- The body at the end of a drone's arm: it carries one motor above, one below, and their two controllers.
- Datum: the rotor axis where it crosses the arm's axis; x points outward, z up.
- Arm tube, 60 mm outside, comes from the inboard side and ends at x = -35. The rotor axis must stay upright on it.
- Motor plates lie at z = ±50, on M6 screws at x = ±64, y = ±52.
- Controllers stand on the sides at y = ±60, on M4 screws at x = ±64, z = ±22. Their terminals, 78 by 58 mm, reach 6 mm inward.
- End covers sit at x = ±72, on M4 screws at y = ±52, with z = 0 outboard and -10 inboard.
- Two lamp leads enter inboard at y = ±43, z = 8.
- Load: 1,410 N upward; up to 60 N m about z if one motor runs alone.
- Wiring is landed by hand inside. Yearly need: 240.

Two motors must share one axis, square to the tube, so I want their faces and the tube's bore in a single piece. At 240 a year I mill it from a 6061 block, with a body 144 by 120 by 100 mm, instead of building a jig for a welded box.

Corner posts 18 mm square take the screws from all six sides. Between them the walls are only 4 mm, with 84 by 64 mm side windows for the terminals and a 64 mm square one in front for fingers and cables. A whole hand needs about 95 mm, so the wiring is landed through the open top, 112 mm wide, before the upper motor plate goes on. Pockets above and below the tube's socket remove metal that carries little.

The tube sits 84 mm deep in a 60.1 mm bore. A collar reaches out to x = -119, with a level 2 mm slit. One upright 9 mm fitted bolt at x = -106 does two jobs: it draws the slit shut, and its reamed hole sets the rotor axis upright.

CAD program (FreeCAD, mm):

```python
"""Pod bracket."""

import FreeCAD as App
import Part
from FreeCAD import Vector

LEAD_IN = 0.5  # chamfer of bores and shaft ends
CLAMP_PLAY = 0.1  # a clamp's bore over its tube, before it is drawn shut
SLIT = 2
PITCH = {3: 0.5, 4: 0.7, 5: 0.8, 6: 1, 8: 1.25, 12: 1, 16: 1.5, 19: 1}
COVER_TAP = 10
PLATE_TAP = 14
FITTED_D = 9
COLLAR_D = 72
COLLAR_FLATS = 68
ARM_D = 60
POD_L, POD_W, POD_H, POD_R, POD_WALL, POD_POST = 144, 120, 100, 8, 4, 18
POD_SEAT_X, POD_COLLAR_X, POD_BOLT_X, POD_SLIT_X = -35, -119, -106, -78
POD_SCREW_X, POD_SCREW_Y = 64, 52
POD_SIDE_WINDOW, POD_FRONT_WINDOW = (84, 64, 8), (64, 64, 8)
ESC_SCREW_Z = 22
REAR_SCREW_Z = -10
LAMP_WAY_Y = 43
LAMP_WAY_Z = 8
LAMP_WAY_D = 6
DOWN = Vector(0, 0, -1)


def grid(length, width):
    """The corners of a rectangle about the origin."""
    return [(x * length / 2, y * width / 2) for x in (-1, 1) for y in (-1, 1)]


def facing(shape, origin, normal):
    """The shape, placed on the face with that outward normal."""
    place = App.Placement(Vector(*origin), App.Rotation(Vector(0, 0, 1), Vector(*normal)))
    return shape.transformed(place.toMatrix())


def rounded_box(length, width, r, height):
    """A box with rounded upright edges that stands on z = 0, about the z axis."""
    box = Part.makeBox(length, width, height, Vector(-length / 2, -width / 2, 0))
    return box.makeFillet(r, [e for e in box.Edges if e.BoundBox.ZLength > height / 2])


def bore(d, depth):
    """The room of a bore that goes down from z = 0."""
    r = d / 2
    lead_in = Part.makeCone(r + LEAD_IN, r, LEAD_IN, Vector(0, 0, 0), DOWN)
    return lead_in.fuse(Part.makeCylinder(r, depth - LEAD_IN, Vector(0, 0, -LEAD_IN), DOWN))


def tapped(m, depth):
    """The room of a blind tapped hole that goes down from z = 0: thread, then core drill and point."""
    core, end = (m - PITCH[m]) / 2, depth + 3 * PITCH[m]
    thread = Part.makeCylinder(m / 2, depth, Vector(0, 0, 0), DOWN)
    drill = Part.makeCylinder(core, end - depth, Vector(0, 0, -depth), DOWN)
    point = Part.makeCone(core, 0, 0.6 * core, Vector(0, 0, -end), DOWN)
    return thread.multiFuse([drill, point])


def flatted_boss(d, across, length):
    """A round boss along x with two flats for a bolt's head and nut; the flats face along z."""
    boss = Part.makeCylinder(d / 2, length, Vector(0, 0, 0), Vector(1, 0, 0))
    return boss.common(Part.makeBox(length, 2 * d, across, Vector(0, -d, -across / 2)))


POD_SCREWS = grid(2 * POD_SCREW_X, 2 * POD_SCREW_Y)
ESC_SCREWS = grid(2 * POD_SCREW_X, 2 * ESC_SCREW_Z)


def pod_chamber():
    """The wiring room: a cross between the corner posts, less the tube's socket."""
    x, y, post_x, post_y, socket = POD_L / 2 - POD_WALL, POD_W / 2 - POD_WALL, POD_L / 2 - POD_POST, POD_W / 2 - POD_POST, COLLAR_D / 2
    half = [(x, post_y), (post_x, post_y), (post_x, y), (-post_x, y), (-post_x, socket), (POD_SEAT_X, socket)]
    outline = half + [(u, -v) for u, v in reversed(half)]
    points = [Vector(u, v, -POD_H) for u, v in outline]
    chamber = Part.Face(Part.makePolygon(points + points[:1])).extrude(Vector(0, 0, 2 * POD_H))
    sharp = ((post_x, post_y), (POD_SEAT_X, socket))
    corners = []
    for e in chamber.Edges:
        c = e.CenterOfMass
        if e.BoundBox.ZLength > POD_H and (round(c.x, 3), round(abs(c.y), 3)) not in sharp:
            corners.append(e)
    return chamber.makeFillet(POD_R, corners)


def pod_relief():
    """The pocket over and under the tube's socket."""
    length = POD_L / 2 - POD_POST
    relief = rounded_box(length, POD_W - 2 * POD_POST, POD_R, POD_H)
    return relief.translated(Vector(POD_WALL - POD_L / 2 + length / 2, 0, 0))


bracket = rounded_box(POD_L, POD_W, POD_WALL, POD_H).translated(Vector(0, 0, -POD_H / 2))
bracket = bracket.cut(pod_chamber())
for z in (-COLLAR_D / 2 - POD_H, COLLAR_D / 2):
    bracket = bracket.cut(pod_relief().translated(Vector(0, 0, z)))

collar = flatted_boss(COLLAR_D, COLLAR_FLATS, -POD_COLLAR_X - POD_L / 2)
bracket = bracket.fuse(collar.translated(Vector(POD_COLLAR_X, 0, 0))).removeSplitter()
bracket = bracket.cut(facing(bore(ARM_D + CLAMP_PLAY, POD_SEAT_X - POD_COLLAR_X), (POD_COLLAR_X, 0, 0), (-1, 0, 0)))
bracket = bracket.cut(Part.makeBox(POD_L, POD_W, SLIT, Vector(POD_SLIT_X - POD_L, -POD_W / 2, -SLIT / 2)))
# the fitted bolt stands the rotors' axis upright, and draws the slit shut
bracket = bracket.cut(bore(FITTED_D, COLLAR_FLATS + 1).translated(Vector(POD_BOLT_X, 0, COLLAR_FLATS / 2)))

side_window = rounded_box(*POD_SIDE_WINDOW, POD_WALL)
for side in (-1, 1):
    bracket = bracket.cut(facing(side_window, (0, side * (POD_W / 2 - POD_WALL), 0), (0, side, 0)))
front_window = rounded_box(*POD_FRONT_WINDOW, POD_WALL)
bracket = bracket.cut(facing(front_window, (POD_L / 2 - POD_WALL, 0, 0), (1, 0, 0)))

plate_hole = tapped(6, PLATE_TAP)
cover_hole = tapped(4, COVER_TAP)
lamp_way = Part.makeCylinder(LAMP_WAY_D / 2, POD_POST + POD_R, Vector(0, 0, 0), DOWN)
holes = []
for side in (-1, 1):
    for x, y in POD_SCREWS:
        holes.append(facing(plate_hole, (x, y, side * POD_H / 2), (0, 0, side)))
    for x, z in ESC_SCREWS:
        holes.append(facing(cover_hole, (x, side * POD_W / 2, z), (0, side, 0)))
    for end, z in ((1, 0), (-1, REAR_SCREW_Z)):
        holes.append(facing(cover_hole, (end * POD_L / 2, side * POD_SCREW_Y, z), (end, 0, 0)))
    holes.append(facing(lamp_way, (-POD_L / 2, side * LAMP_WAY_Y, LAMP_WAY_Z), (-1, 0, 0)))
for hole in holes:
    bracket = bracket.cut(hole)

result = bracket.removeSplitter()
Part.show(result)
```
